Needed, 2,000 a year: a piston for a double-acting air cylinder with a 40 mm steel bore and 10 bar working pressure. Zero is its front face, on the rod's side.

- Rod: 9.97 mm across, end face at 8.5 mm. That face bears between 6.4 and 9.27 mm diameter. An M6 x 20 screw with a 12 x 1.6 mm washer comes from the rear, pulls 5.8 kN and needs at least 9 mm in the rod. An O-ring of 1.5 mm cord seals the rod.
- To carry: two U-cups 40 x 32 x 3; split guide ring 40 x 37 x 5.8; split magnet ring 36.8 x 32 x 2.8.
- Each face holds a rubber bumper, 5 mm high, 2.5 mm of it proud. Its base rim is 29.2 mm across and 1.4 mm high, its body 26 mm. The rear cap, on which the rear one lands, has a pocket for the screw's head, 12 mm across and 5.5 mm deep.
- The rod's bush lies ahead, and the rod's tip is side loaded.
- Rod's thrust up to 2.0 kN, at the rear stop; length up to 22 mm.

Order along the piston comes first. The guide ring goes behind both seals, as far from the bush as it can be, and the magnet lies in a deeper groove beneath it, so it costs no length. With 3.5 mm seal grooves, a 6 mm guide groove and 1.5 mm lands, the piston is 19 mm long. At 39.5 mm across, its metal stays 0.25 mm off the bore.

I turn it from 6061-T6, light and quick to cut, with seal grooves and rod seat in one chucking so that they run true.

Each face has a recess 28 mm wide and 2.5 mm deep, with a 29.5 mm groove at the bottom that catches the bumper's rim. The extra width lets the rubber bulge.

The rod sits 6 mm deep in a 10 mm seat, with the O-ring groove inside it. Behind lies 8 mm of solid web, so the screw gets 20 - 1.6 - 8 = 10.4 mm in the rod. Preload and thrust together put 7,800 / 35 = 223 MPa on the seat. That is the tightest stress here, so the torque must be controlled.

The model, in FreeCAD:

```python
"""Piston. Screwed onto the rod's end face; carries seals, magnet, wear ring and bumpers"""

import FreeCAD as App
import Part
from FreeCAD import Vector

EDGE = 0.3  # small chamfers, on the outer edges and at the mouth of the rod's seat
BORE = 40
GLAND_DEPTH = 1.2
GLAND_W = 2
CUP_GROOVE_W = 3.5
PISTON_D = 39.5
LAND = 1.5
CUP_ROOT_D = 32
WEAR_ROOT_D = 37
WEAR_W = 6
MAGNET_ROOT_D = 32
MAGNET_W = 3
CUP_GROOVES = (LAND, 2 * LAND + CUP_GROOVE_W)
WEAR_AT = 3 * LAND + 2 * CUP_GROOVE_W  # behind both seals, as far from the bush as it can be
MAGNET_AT = WEAR_AT + (WEAR_W - MAGNET_W) / 2
PISTON_L = WEAR_AT + WEAR_W + LAND
ROD_SEAT_L, HUB_RING_AT = 6, 2.5  # H7 seat of the rod's end
SCREW_HOLE = 6.4
BUMPER_H, BUMPER_PROUD = 5, 2.5  # 90 Shore A; gives 0.7 under 10 bar, and 2.1 with a blow of 1.2 J on top
RECESS_D, RECESS = 28, BUMPER_H - BUMPER_PROUD  # leaves the bumper room to bulge
RIM_GROOVE_D, RIM_GROOVE_W = 29.5, 1.6
RIM_GROOVES = (RECESS - RIM_GROOVE_W, PISTON_L - RECESS)
ROD_D = 10


def turned(outline):
    """Revolves an outline of (diameter, z) corners about the z axis."""
    points = [Vector(d / 2, 0, z) for d, z in outline]
    section = Part.Face(Part.makePolygon(points + points[:1]))
    return section.revolve(Vector(0, 0, 0), Vector(0, 0, 1), 360)


def band(d0, d1, z, width):
    """Outline of a plain ring or groove."""
    return [(d0, z), (d1, z), (d1, z + width), (d0, z + width)]


def gland(sealed_d, middle, way=-1):
    """Outline of the O-ring groove that seals on a bore, or with way = 1 on a rod."""
    return band(sealed_d + way * 2 * GLAND_DEPTH, sealed_d, middle - GLAND_W / 2, GLAND_W)


piston = Part.makeCylinder(PISTON_D / 2, PISTON_L)
piston = piston.makeChamfer(EDGE, [e for e in piston.Edges if isinstance(e.Curve, Part.Circle)])
piston = piston.cut(turned([
    (0, 0), (RECESS_D, 0), (RECESS_D, RECESS), (ROD_D + 2 * EDGE, RECESS), (ROD_D, RECESS + EDGE), (ROD_D, RECESS + ROD_SEAT_L), (SCREW_HOLE, RECESS + ROD_SEAT_L),
    (SCREW_HOLE, PISTON_L - RECESS), (RECESS_D, PISTON_L - RECESS), (RECESS_D, PISTON_L), (0, PISTON_L)]))
for z in RIM_GROOVES:
    piston = piston.cut(turned(band(0, RIM_GROOVE_D, z, RIM_GROOVE_W)))
piston = piston.cut(turned(gland(ROD_D, RECESS + HUB_RING_AT, 1)))
for z in CUP_GROOVES:
    piston = piston.cut(turned(band(CUP_ROOT_D, BORE, z, CUP_GROOVE_W)))
piston = piston.cut(turned(band(WEAR_ROOT_D, BORE, WEAR_AT, WEAR_W)))
piston = piston.cut(turned(band(MAGNET_ROOT_D, BORE, MAGNET_AT, MAGNET_W)))

result = piston.removeSplitter()
Part.show(result)
```
